A puffer cylinder of 110 mm bore slides 120 mm down over this fixed piston to compress SF6 for blowing out a circuit breaker's arc, and 2000 A pass from the cylinder through the piston into the tube that it stands on, 108 mm outside and 92 mm inside. A 36 mm drive tube slides through its middle; a 12 mm wide contact band and an 8 mm wide, 2 mm thick guide band run in the cylinder, and a 15 mm wide, 1.5 mm thick guide band on the tube. A refill valve plate (45/68 mm) lies on top, held by three M4 shoulder screws evenly spaced on a 57 mm circle, and a relief valve plate (68/88 mm) underneath, held by six on a 78 mm circle, of which every other one carries a spring and the rest stop the plate's lift; the cylinder's partition comes down to 12 mm above the top face, gas presses with about 2 kN, closing runs at about 2 m/s, and 1200 pistons are needed a year.

This piston is a gas seal, a bearing and a conductor at once. I turn it from 6101-T6, an aluminium alloy made for conductors, and silver it for the contact band and the joint below.

The head is 109 mm across with a 37 mm bore, which leaves 0.5 mm all round to cylinder and tube, so only the bands touch. Its 30 mm height holds the 8 and 12 mm outer grooves one above the other, and the tube's groove inside. All three are cut in one chucking, which keeps cylinder and tube in line.

Twelve 8.5 mm refill ports lie on a 57 mm circle and eighteen 7 mm relief ports on a 78 mm circle. Each valve plate thus covers its own ring and leaves the other open. In closing, the refill gas flows at 8485 mm² × 2 m/s / 681 mm² = 25 m/s.

An 18 mm skirt with an M100 × 2 thread screws into the support tube. Its 90 mm bore leaves room for the relief plate.

CAD program (FreeCAD, mm):

```python
"""Piston. Refill ports lie on the inner circle, relief ports on the outer; the grooves take the guide band, the contact band and the tube's guide."""

import FreeCAD as App
import Part
from FreeCAD import Vector
from math import cos, radians, sin


def polar(radius, angle):
    return radius * cos(radians(angle)), radius * sin(radians(angle))


def circle_of(count, diameter, start=0):
    return [polar(diameter / 2, start + 360 * k / count) for k in range(count)]


WIDE_PITCH = 2
PISTON_H = 30
PISTON_THREAD = 100
PISTON_SKIRT = 18
GUIDE_D = 39
GUIDE_GROOVE = (10, 25)
BAND_SEAT = 106
BAND_GROOVES = ((4, 12), (15, 27))
CYLINDER_BORE = 110
TUBE_D = 36
VALVE_SCREWS = circle_of(3, 57)
RELIEF_SCREWS = circle_of(3, 78, 60)
RELIEF_STOPS = circle_of(3, 78)
VALVE_PORT_D, VALVE_PORTS = 8.5, [at for k, at in enumerate(circle_of(15, 57)) if k % 5]  # between the screws
RELIEF_PORT_D, RELIEF_PORTS = 7, [at for k, at in enumerate(circle_of(24, 78)) if k % 4]
COARSE = {4: 0.7, 5: 0.8, 6: 1, 8: 1.25, 10: 1.5, 12: 1.75, 16: 2, 20: 2.5}
DOWN = Vector(0, 0, -1)
UP = Vector(0, 0, 1)


def section(*corners):
    """Half the section of a round piece, as (radius, z)."""
    points = [Vector(x, 0, z) for x, z in corners]
    return Part.Face(Part.makePolygon(points + points[:1]))


def level(points, z):
    return [Vector(x, y, z) for x, y in points]


def drill(shape, diameter, depth, places, direction=DOWN):
    return shape.cut([Part.makeCylinder(diameter / 2, depth, place, direction) for place in places])


def core_hole(size, pitch):
    return round(size - pitch + 0.01, 1)


def tap(shape, size, depth, places, direction=DOWN):
    """A blind thread; its core hole goes two pitches deeper."""
    pitch = COARSE[size]
    shape = drill(shape, size, depth, places, direction)
    return drill(shape, core_hole(size, pitch), depth + 2 * pitch, places, direction)


def male_thread(size, pitch, tip, shoulder):
    """The outline of a turned thread, from its chamfered tip through the relief to the shoulder."""
    step, r, root = pitch if shoulder > tip else -pitch, size / 2, size / 2 - 0.75 * pitch
    return [(root, tip), (r, tip + 0.75 * step), (r, shoulder - 2 * step), (root, shoulder - 2 * step), (root, shoulder)]


def groove(radius, floor, start, end):
    """The outline of a square groove, from a face of that radius to the diameter of its floor."""
    return [(radius, start), (floor / 2, start), (floor / 2, end), (radius, end)]


r, lip = CYLINDER_BORE / 2 - 0.5, TUBE_D / 2 + 0.5
grooves = [corner for ends in BAND_GROOVES for corner in groove(r, BAND_SEAT, *ends)]
profile = section((lip, 0), (45, 0), (45, -PISTON_SKIRT), *male_thread(PISTON_THREAD, WIDE_PITCH, -PISTON_SKIRT, 0), (r, 0), *grooves,
                  (r, PISTON_H - 1), (r - 1, PISTON_H), (lip, PISTON_H), *groove(lip, GUIDE_D, *GUIDE_GROOVE)[::-1])
part = profile.revolve(Vector(0, 0, 0), Vector(0, 0, 1), 360)
part = drill(part, VALVE_PORT_D, PISTON_H, level(VALVE_PORTS, PISTON_H))
part = drill(part, RELIEF_PORT_D, PISTON_H, level(RELIEF_PORTS, PISTON_H))
part = tap(part, 4, 9, level(VALVE_SCREWS, PISTON_H))
part = tap(part, 4, 9, level(RELIEF_SCREWS + RELIEF_STOPS, 0), UP)

result = part
Part.show(result)
```
